A screen and keyboard hang beside a machine on a swinging arm. Two of these parts, one 66 mm above the other, form the arm.

- Datum: the upright pivot axis. A steel sleeve, 18 mm outside, runs through both parts there and is joined to them.
- At the other end a flat steel plate, 60 mm wide and centred 248 mm from the pivot, is joined to the side of both.
- An upright stop pin, 10 mm thick, stands in the upper part 22 mm from the pivot and must be held straight.
- Screen, keyboard and their carrier weigh about 9 kg and hang at the plate.
- The pivot's bracket and its bolts leave 32 mm behind the axis, and the arm swings 60 degrees.
- Both parts should be alike. 300 a year.

The plate wants a flat side and the sleeve a hole through both walls, so square steel tube suits: 25 x 25 x 2 mm S235, sawn and welded. The load gives 88 N x 248 mm = 22 N m at the pivot, 11 N m for each tube. The sleeve's hole cuts most of the top and bottom walls away there, and what is left has a section modulus of about 450 mm³. That makes 24 MPa.

The sleeve's hole is 18.2 mm, so the sleeve slides in before welding. The tube runs 15 mm past the axis, which closes the metal round the hole and still turns clear of the bracket. Its far end stands 5 mm beyond the plate, as a ledge for the weld.

The pin's hole is reamed to 10.05 mm through both walls, which hold the pin straight at two heights. The lower tube has the same hole, unused, so that there is one part to make.

The part in build123d (millimetres):

```python
"""Arm tube. The upright pivot axis is the y axis here, and the tube runs from it along +z."""

from build123d import *

TUBE, TUBE_WALL, TUBE_CORNER = 50, 4, 6  # only the defaults of tube(); this part gives its own sizes
ARM_X = -442
ARM_TUBE = 25
ARM_WALL = 2
ARM_SLEEVE_D = 18
ARM_ROOT = 15
ARM_STOP_R = 22
STOP_PIN = 10
MONITOR_X = -690
ARM_PLATE = (60, 100)
ARM_L = ARM_X + ARM_ROOT - MONITOR_X + ARM_PLATE[0] / 2 + 5
CUT = Mode.SUBTRACT


def tube(length, side=TUBE, wall=TUBE_WALL, corner=TUBE_CORNER, start=None):
    with BuildSketch(Plane.XY.offset(-length / 2 if start is None else start)) as section:
        RectangleRounded(side, side, corner)
        RectangleRounded(side - 2 * wall, side - 2 * wall, corner - wall, mode=CUT)
    extrude(section.sketch, length)


with BuildPart() as part:
    tube(ARM_L, ARM_TUBE, ARM_WALL, 3, -ARM_ROOT)
    with Locations(Rot(90, 0, 0)):
        Hole(ARM_SLEEVE_D / 2 + 0.1)
    with Locations(Pos(0, 0, ARM_STOP_R) * Rot(90, 0, 0)):
        Hole((STOP_PIN + 0.05) / 2)

result = part.part
```
